- Holds the control board in a foam aircraft body and keeps the battery off it.
- Datum: bay floor (z 0), centreline, nose joint (y aft), in mm.
- Board: 46 × 27 × 1.6, with four 2.4 holes on a 20 square centred at y 109.5. Its underside lies at z 4, and solder tails hang 1.8 below it. The screws are 2.2 × 6.5 tapping.
- Battery: 108 g and 35 wide, reaching from z −4 to 19. It slides fore and aft for balance and must stop at y 93, 3 short of the board.
- A hard throw, at 50 m/s², pushes the battery aft with about 5.4 N.
- The floor is soft foam that holds no screw. It may be recessed, and is about 60 wide here.
- 10,000 a year.

Foam cannot hold the screws or keep four posts in place, so one ABS moulding joins them. Its frame, 27 × 30 mm and 1.5 mm thick, lies let into the floor, glued to the foam so that a push on the wall cannot tip it out, and spreads the load. A 14 × 16 mm window saves plastic.

The standoffs are 4 mm high and 4.6 mm across, which leaves 2.2 mm under the solder tails. Their 1.75 mm holes run through the frame as well, so the screws go in 4.9 mm without touching the bottom.

The front edge rises into a wall 9 mm high and 1.7 mm thick, with its face at y 93. If 5.4 N acts at its top, the foot sees 49 N mm over a modulus of 13 mm³, about 3.7 MPa. Two ribs tie the wall to the front standoffs, and 0.6 mm fillets ease the corners. Wall and ribs have 1° of draft, and everything opens up or down, so the mould needs no slide.

CAD program (FreeCAD, mm):

```python
"""Board seat. Four standoffs on one frame, which is let into the floor; its front wall stops the battery short of the board."""

import math

import FreeCAD as App
import Part
from FreeCAD import Vector

BOARD_Y = 109.5
BOARD_HOLES = 20
SEAT_HALF, SEAT_Y, SEAT_T, SEAT_FILLET, STOP_H = 13.5, (93, 123), 1.5, 0.6, 9  # the board's seat; its front wall is the battery's aft stop
STANDOFF_H, STANDOFF_D, STANDOFF_HOLE = 4, 4.6, 1.75
STANDOFFS = [(sx * BOARD_HOLES / 2, BOARD_Y + sy * BOARD_HOLES / 2) for sx in (1, -1) for sy in (1, -1)]


def tapered_block(x, y, width, depth, height, taper=1):
    """A block standing on z = 0, centred on x, y, whose four sides lean in by taper degrees."""
    w, d = width / 2, depth / 2
    inset = height * math.tan(math.radians(taper))
    block = Part.makeWedge(-w, 0, -d, -d + inset, -w + inset, w, height, d, d - inset, w - inset)
    block.rotate(Vector(0, 0, 0), Vector(1, 0, 0), 90)  # the wedge narrows along y: stand it up
    block.translate(Vector(x, y, 0))
    return block


front, rear = SEAT_Y

frame = Part.makeBox(2 * SEAT_HALF, rear - front, SEAT_T, Vector(-SEAT_HALF, front, -SEAT_T))
frame = frame.makeFillet(3, [e for e in frame.Edges if e.BoundBox.ZLength > SEAT_T / 2 and e.CenterOfMass.y > rear - 0.01])
window = Part.makeBox(14, 16, SEAT_T, Vector(-7, BOARD_Y - 8, -SEAT_T))
window = window.makeFillet(3, [e for e in window.Edges if e.BoundBox.ZLength > SEAT_T / 2])
seat = frame.cut(window)

wall = tapered_block(0, front + SEAT_T / 2 + 0.1, 2 * SEAT_HALF, SEAT_T + 0.2, STOP_H)
seat = seat.fuse(wall).removeSplitter()
wall_foot = [e for e in seat.Edges if abs(e.CenterOfMass.z) < 1e-4 and front + 1 < e.CenterOfMass.y < front + 2]
seat = seat.makeFillet(SEAT_FILLET, wall_foot)

standoffs = [Part.makeCone(STANDOFF_D / 2 + 0.1, STANDOFF_D / 2, STANDOFF_H, Vector(x, y, 0)) for x, y in STANDOFFS]
seat = seat.multiFuse(standoffs).removeSplitter()
standoff_feet = [e for e in seat.Edges if len(e.Vertexes) == 1 and abs(e.CenterOfMass.z) < 1e-4]
seat = seat.makeFillet(SEAT_FILLET, standoff_feet)

# ribs behind the wall
ribs = [
    tapered_block(x, (front + y) / 2, 1.1, STANDOFFS[1][1] - front - 1, STANDOFF_H - 1)
    for x, y in STANDOFFS
    if y < BOARD_Y
]
seat = seat.multiFuse(ribs).removeSplitter()

for x, y in STANDOFFS:
    seat = seat.cut(Part.makeCylinder(STANDOFF_HOLE / 2, SEAT_T + STANDOFF_H + 2, Vector(x, y, -SEAT_T - 1)))

result = seat
Part.show(result)
```
